- Job: closes the front of a tracked mower's frame and carries its batteries and the hood's hinge.
- Datum: x from the machine's middle, y forward from the cutter axis, z above ground.
- Side plates: inner faces at x ±430. Their front edge runs through (y, z) 505, 395; 505, 298; 472, 215.
- Two batteries, 9.6 kg each, together 534 × 77 × 170 mm, centred at y 424; they lift out upward. M6 hold-down rods at x ±282, y 438.
- Lift levers within x ±402 pass through z 395 and reach forward to y 383.
- Hood hinge: 18 mm knuckles about y 481, z 404. The turning ones are at x ±200, 17 mm wide.
- Gas strut bracket: 4 mm plate at x 334, y 387 to 423, passing through z 395.
- Frame knees, 6 mm plates at y 368, reach from the side plates in to x ±290, end at z 215 and bring in up to 320 N m, one at a time.
- A 5 mm lamp cable rises at x -340, y 428.
- Rain and mud. 300 a year.

The side plates already give the outline, so I fold one 3 mm S235 sheet to follow it: shelf, sloping nose, front wall and top deck. All three bends go the same way, with a 3 mm inside radius. The piece is 860 mm wide and is welded between the plates, which makes a stiff C.

The sheet alone can't take the knees' moment. They meet the shelf at its free rear edge, 100 mm from the nose. 320 N m over a knee's 140 mm puts 2.3 kN on that edge at x 290; even spread over 200 mm of shelf, this bends the 3 mm sheet to about 760 MPa, and S235 yields at 235 MPa. So a 50 × 6 mm S235 flat bar stands on edge on top of the shelf, right above the knees at y 365 to 371, welded to the shelf and to both side plates. The bar alone carries 320 N m at 128 MPa.

The top deck can't be whole. One laser-cut opening lets the batteries out between x ±298, and widens to ±412 at the rear edge, where it runs to y 384 and clears the levers by 1 mm. A 37 mm strip stays in front for the hinge. Slots of 24 × 8 mm under the turning knuckles keep them from rubbing, and a narrow slot lets the strut bracket through to be welded.

The shelf has 6.6 mm holes for the battery rods and two 20 mm drains beside the batteries. The bar dams the shelf's rear edge, so rain leaves through these drains. A 12 mm hole in the top takes a grommet for the lamp cable.

CAD program (build123d, mm):

```python
"""Front beam. Top deck, nose and battery shelf."""

from math import radians, sin, tan
from build123d import *

SIDES = LEFT, RIGHT = -1, 1
CLEAR = {3: 3.4, 4: 4.5, 5: 5.5, 6: 6.6, 8: 9, 10: 11, 12: 13, 20: 21}  # clearance holes
SEAM_GAP = 0.2  # root gap of welded sheet seams
SIDE_X, SIDE_T = 434, 4
INNER_X = SIDE_X - SIDE_T
FRAME_TOP = 395
FRAME_FRONT = 505
NOSE = [(FRAME_FRONT, FRAME_TOP), (FRAME_FRONT, 298), (472, 215)]  # y, z of the front beam's corners
FRONT_T, FRONT_DECK_Y, FRONT_SHELF_Y, CRANK_WELL_Y = 3, 365, 364, 384
HOOD_FRONT = 472
HINGE = (481, 404)
HINGE_X = 200
KNUCKLE_L = 17
STRUT_LUG_X = 334
STRUT_FOOT_Y = 405
LUG_T = 4
GROMMET_AT = (-340, 428)
GROMMET_HOLE = 12
BATTERY_Y = 424
CLAMP_BOLT = (282, 438)
SHELF_Z = NOSE[2][1] + FRONT_T
SHELF_BAR_Y, SHELF_BAR_H = (365, 371), 50  # flat bar on edge, right above the frame's knees


def symmetric(half):
    """An outline from its right half."""
    return [*half, *[(-p[0], *p[1:]) for p in reversed(half) if p[0]]]


def outline(points):
    """A face through corners (x, y), or (x, y, radius) where rounded."""
    spots, stops = [Vector(*p[:2]) for p in points], []
    for k, here in enumerate(spots):
        radius = points[k][2] if len(points[k]) > 2 else 0
        back, on = (spots[k - 1] - here).normalized(), (spots[(k + 1) % len(spots)] - here).normalized()
        half = radians(back.get_angle(on)) / 2
        if radius:
            stops.append((here + back * (radius / tan(half)), here + (back + on).normalized() * (radius / sin(half) - radius), here + on * (radius / tan(half))))
        else:
            stops.append((here,))
    edges = []
    for last, stop in zip(stops[-1:] + stops, stops):
        if (stop[0] - last[-1]).length > 1e-6:
            edges.append(Edge.make_line(last[-1], stop[0]))
        if len(stop) == 3:
            edges.append(Edge.make_three_point_arc(*stop))
    face = Face(Wire(edges))
    return face if face.normal_at().Z > 0 else -face


def bent_section(points, t, r):
    """The section of a bent strip: one skin runs through the points, the metal lies to its left, r is the inside radius."""
    spots, skin, other = [Vector(*p) for p in points], [], []
    ways = [(b - a).normalized() for a, b in zip(spots, spots[1:])]
    for here, a, b in zip(spots, ways[:1] + ways, ways + ways[-1:]):
        turn, mitre = a.cross(b).Z, Vector(0, 0, 1).cross(a + b) * (t / (1 + a.dot(b)))
        radii = (0, 0) if abs(turn) < 1e-9 else (r + t, r) if turn > 0 else (r, r + t)
        skin.append((here.X, here.Y, radii[0]))
        other.append((here.X + mitre.X, here.Y + mitre.Y, radii[1]))
    return outline(skin + other[::-1])


def prism(face, low, high, plane=Plane.XY, mode=Mode.ADD):
    """Feature: a face of that plane, extruded between two heights."""
    extrude(plane.offset(low) * face, amount=high - low, dir=plane.z_dir, mode=mode)


def block(x, y, z, r=0, plane=Plane.XY, mode=Mode.ADD):
    """Feature: a block between limits (from, to), or of a size about 0, with its upright edges rounded."""
    x, y, z = (sorted(v) if isinstance(v, (tuple, list)) else (-v / 2, v / 2) for v in (x, y, z))
    prism(outline([(x[0], y[0], r), (x[1], y[0], r), (x[1], y[1], r), (x[0], y[1], r)]), *z, plane, mode)


def bosses(spots, d, low, high, plane=Plane.XY, mode=Mode.ADD):
    """Feature: round bosses at points of that plane."""
    with BuildSketch(plane.offset(low)) as sketch:
        with Locations(*spots):
            Circle(d / 2)
    extrude(sketch.sketch, amount=high - low, dir=plane.z_dir, mode=mode)


def holes(spots, d, low=-50, high=50, plane=Plane.XY):
    bosses(spots, d, low, high, plane, Mode.SUBTRACT)


def slots(spots, length, width, low=-50, high=50, plane=Plane.XY, angle=0, mode=Mode.SUBTRACT):
    with BuildSketch(plane.offset(low)) as sketch:
        with Locations(*spots):
            SlotOverall(length, width, rotation=angle)
    extrude(sketch.sketch, amount=high - low, dir=plane.z_dir, mode=mode)


section = [(FRONT_SHELF_Y, NOSE[2][1]), *NOSE[::-1], (FRONT_DECK_Y, FRAME_TOP)]
well = [(412, FRONT_DECK_Y - 5), (412, CRANK_WELL_Y, 5), (298, CRANK_WELL_Y), (298, HOOD_FRONT - 4, 10)]
with BuildPart() as beam:
    prism(bent_section(section, FRONT_T, FRONT_T), -INNER_X, INNER_X, Plane.YZ)
    block(2 * INNER_X, SHELF_BAR_Y, (SHELF_Z, SHELF_Z + SHELF_BAR_H))  # welded on; takes the knees' moment across the frame
    prism(outline(symmetric(well)), FRAME_TOP - 10, FRAME_TOP, mode=Mode.SUBTRACT)
    slots([(side * HINGE_X, HINGE[0]) for side in SIDES], KNUCKLE_L + 7, 8, FRAME_TOP - FRONT_T, FRAME_TOP)  # clear of the hood's knuckles
    block((STRUT_LUG_X - LUG_T / 2 - SEAM_GAP, STRUT_LUG_X + LUG_T / 2 + SEAM_GAP), (FRONT_DECK_Y, STRUT_FOOT_Y + 18 + SEAM_GAP), (FRAME_TOP - FRONT_T, FRAME_TOP), mode=Mode.SUBTRACT)
    holes([GROMMET_AT], GROMMET_HOLE, FRAME_TOP - FRONT_T, FRAME_TOP)
    holes([(side * CLAMP_BOLT[0], CLAMP_BOLT[1]) for side in SIDES], CLEAR[6], 0, SHELF_Z)
    holes([(side * 380, BATTERY_Y + 20) for side in SIDES], 20, 0, SHELF_Z)  # drains

result = beam.part
```
